Needed: the tread for a small robot car's driven wheel.

- Rim: rigid plastic, 8 mm wide, 51.2 mm across, with a central ridge 55.6 mm across and 3 mm wide.
- Outside diameter on the rim: 60 to 62 mm, so that the car sits level.
- Width: no more than the rim's.
- Load: about 1 N of weight on each wheel. On a 10° ramp each must push with about 0.25 N, and more to overcome drag, on lino, wood or a painted board.
- The car turns on the spot, which drags the tread sideways; the tyre must stay on without glue.
- Buyers fit it by hand, and may take it off again.
- It must not mark floors or stick to other parts in a bag.
- 40,000 a year.

With only 1 N on the wheel, grip has to come from a soft surface. Silicone gives that, doesn't mark floors, and stretches enough to go on by hand. I compression mould it, parted in the middle of the tread, and stretch it off the core that forms its groove.

The bore is 50.2 mm, 1 mm under the rim, so the tyre holds itself by a 2 % stretch. A groove 3 mm wide takes the rim's ridge and stops sideways creep.

Stretching also swells the tread. Moulded at 60 mm, it comes to about 60.9 mm on the rim, inside the allowed range. Over the ridge 2.3 mm of rubber remains under the ribs.

The tread has 180 cross ribs, 0.4 mm high and about 1 mm apart. They are so fine that several always touch, and the wheel rolls smoothly. The shoulders are rounded to 0.9 mm, which eases the scrub in tight turns.

The part in CadQuery (millimetres):

```python
"""Tyre."""

import math

import cadquery as cq

wheel_d = 60
wheel_w = 8
rim_d = 51.2
ridge_d = 55.6
ridge_w = 3
tyre_stretch, seam_depth = 1, 0.2  # the tyre's bore is moulded 2 % under the rim's size
tread_ribs, rib_h, rib_root_w = 180, 0.4, 0.65
rib_tip_w, rib_l, shoulder_r = 0.45, 6, 0.9


def turned(*corners):
    """Half a section through the z axis, from corners (r, z)."""
    return cq.Workplane("XZ").polyline(corners).close()


# The bore has its moulded size; stretched on the rim, the tread grows by 0.9 mm
seat_r, groove_r, base_r, half = (rim_d - tyre_stretch) / 2, (ridge_d - tyre_stretch) / 2, wheel_d / 2 - rib_h, wheel_w / 2
side = [(groove_r, ridge_w / 2), (seat_r, ridge_w / 2), (seat_r, half - 3 * seam_depth), (rim_d / 2 + seam_depth, half), (base_r, half)]
tyre = (
    turned(*side, *[(r, -z) for r, z in reversed(side)])
    .revolve(360, (0, 0, 0), (0, 1, 0))
    .edges("%CIRCLE")
    .edges(cq.selectors.RadiusNthSelector(-1))
    .fillet(shoulder_r)
)

rib = [(base_r - rib_h / 4, -rib_root_w / 2), (wheel_d / 2, -rib_tip_w / 2), (wheel_d / 2, rib_tip_w / 2), (base_r - rib_h / 4, rib_root_w / 2)]
angles = [math.radians((k + 0.5) * 360 / tread_ribs) for k in range(tread_ribs)]
outline = [(x * math.cos(a) - y * math.sin(a), x * math.sin(a) + y * math.cos(a)) for a in angles for x, y in rib]
tread = (
    cq.Workplane("XY", origin=(0, 0, -rib_l / 2))
    .circle(base_r - rib_h)
    .polyline(outline)
    .close()
    .extrude(rib_l)
)

result = tyre.union(tread)
```
